A camera on an underwater vehicle turns full circle about a cross axis and must look out in every direction through one fixed window.

Datum: mid-length, on the camera's turning axis.

- Two metal end caps, 90 mm across, close the window. Their shoulders stand 140 mm apart, and brackets outside hold them there.
- Each cap has a spigot 73.94 mm in diameter and 14 mm long, with a 69.52 × 2.62 mm O-ring centred 7 mm from the shoulder.
- The lens sweeps a circle of 67.3 mm diameter, and a plate 68 mm across must pass in from one end.
- The brackets act as bumpers and reach 50 mm ahead of the axis; the window must stay behind them.
- 3 MPa of water outside, dry air inside.
- The picture must not jump or blur as the camera turns.
- Fresh and salt water; 60 a year.

A plain round tube looks the same from every angle, so the picture stays steady as the camera turns. Acrylic is clear and can be turned and polished in the shop.

The caps fix the 74 mm bore and the 140 mm length. That leaves 3.3 mm round the swept lens. The outside is 90 mm, flush with the caps and 5 mm behind the bumpers' noses, which makes the wall 8 mm.

At 3 MPa the hoop stress at the bore is 2 × 3 × 45² / (45² - 37²) = 18.5 MPa. The caps also press on the ends: 3 MPa over a 74 mm circle is 12.9 kN, or about 7 MPa on the end faces.

The bore runs straight through, with no step to distort the view. Only the last 2.2 mm at each end opens, at 20 degrees, to 75.6 mm, so that the O-rings slide in uncut. There are no holes in the acrylic, since the brackets hold the caps.

The model, in FreeCAD:

```python
"""Camera tube."""

import FreeCAD as App
import Part
from FreeCAD import Vector

EDGE = 0.5  # chamfer on the outer edges of the ends
SEAL_LEAD, SEAL_FLARE = 2.2, 1.6  # 20 degree lead-in for an O-ring
GLASS_D, GLASS_BORE, GLASS_L = 90, 74, 140

end, mouth = GLASS_L / 2, GLASS_BORE + SEAL_FLARE

tube = Part.makeCylinder(GLASS_D / 2, GLASS_L, Vector(0, 0, -end))
tube = tube.makeChamfer(EDGE, [e for e in tube.Edges if isinstance(e.Curve, Part.Circle)])
tube = tube.cut(Part.makeCylinder(GLASS_BORE / 2, GLASS_L, Vector(0, 0, -end)))
tube = tube.cut(Part.makeCone(mouth / 2, GLASS_BORE / 2, SEAL_LEAD, Vector(0, 0, -end)))
tube = tube.cut(Part.makeCone(GLASS_BORE / 2, mouth / 2, SEAL_LEAD, Vector(0, 0, end - SEAL_LEAD)))

result = tube.removeSplitter()
Part.show(result)
```
